- Guides and stops the poppet of a water pump's valve, and joins seat, poppet and spring into one cartridge that can be handled.
- Datum: the seat's 18 mm shoulder, z = 0, upward.
- Seat: a 14 mm neck up to z = 3, with a 14.9 mm bead whose crest lies at z = 1.3 to 1.7; bore 11 mm.
- Poppet: 14 mm head resting at z = 3, 6.5 mm shoulder at z = 10.5, 4 mm stem up to z = 16. It must lift 3 mm.
- Spring: 9 mm outside, standing on the head at z = 5.5; it needs 8 mm of length with the valve shut.
- Around it: a 22.5 mm pocket. A screwed cap with a 14 mm recess presses down at z = 16.
- Duty: 1450 strokes a minute in filtered water up to 63 °C, with a peak flow of 0.39 L/s.
- 1200 a year.

Acetal suits this: it runs wet against a steel stem, and it is springy enough to snap on. At this number it is turned from rod and its windows are milled, with no mould to pay for.

The roof's underside is at z = 13.5, where it stops the poppet's shoulder after 3 mm and gives the spring its 8 mm. A 4.2 mm hole guides the stem, and two 2 mm vents let water in and out of the room above it.

Two crossing slots, 7 mm wide and 11 high, make four windows and leave four legs. With the poppet up, 4 × 7 × 3 = 84 mm² is open below its head, close to the seat bore's 95.

The legs have a 14.2 mm bore, so each springs out 0.35 mm over the bead and drops into a 15.1 mm groove. A chamfer at the mouth starts them. The outside is 18 mm and the height 16, so the cap clamps the cage onto the seat.

The model, in FreeCAD:

```python
"""Valve cage."""

import FreeCAD as App
import Part
from FreeCAD import Vector

SIDES = (-1, 1)
POCKET = 27
SEAT_D = 18
SEAT_LIP = 3
CAP_THREAD = 11
POPPET_D = 14
POPPET_L = 7.5
POPPET_STEM = 4
LIFT = 3
WINDOW_W = 7
WINDOW_H = 11
BEAD_D = 14.9
BEAD_Z = 1.3
BEAD_GROOVE = 1.5
CAGE_L, CAGE_ROOF = POCKET - CAP_THREAD, SEAT_LIP + POPPET_L + LIFT


def turned(*outline):
    """Revolves an outline of (diameter, z) about z."""
    points = [Vector(d / 2, 0, z) for d, z in outline]
    face = Part.Face(Part.makePolygon(points + points[:1]))
    return face.revolve(Vector(0, 0, 0), Vector(0, 0, 1), 360)


CAGE_BORE, CAGE_GUIDE, CAGE_GROOVE = POPPET_D + 0.2, POPPET_STEM + 0.2, (BEAD_D + 0.2, BEAD_Z - 0.1, BEAD_Z - 0.1 + BEAD_GROOVE)


def cage_blank():
    d, low, high = CAGE_GROOVE
    return turned(
        (d, 0),
        (SEAT_D, 0),
        (SEAT_D, CAGE_L),
        (CAGE_GUIDE, CAGE_L),
        (CAGE_GUIDE, CAGE_ROOF),
        (CAGE_BORE, CAGE_ROOF),
        (CAGE_BORE, high),
        (d, high),
        (d, low),
        (CAGE_BORE, low),
        (CAGE_BORE, 0.7),
    )


windows = Part.makeBox(
    2 * SEAT_D, WINDOW_W, 2 * WINDOW_H, Vector(-SEAT_D, -WINDOW_W / 2, -WINDOW_H)
).fuse(
    Part.makeBox(WINDOW_W, 2 * SEAT_D, 2 * WINDOW_H, Vector(-WINDOW_W / 2, -SEAT_D, -WINDOW_H))
)

# vents for the room over the stem
vents = [
    Part.makeCylinder(2 / 2, CAGE_L - CAGE_ROOF + 0.5, Vector(5.8 * s, 0, CAGE_ROOF))
    for s in SIDES
]

result = cage_blank().cut(windows).cut(vents).removeSplitter()
Part.show(result)
```
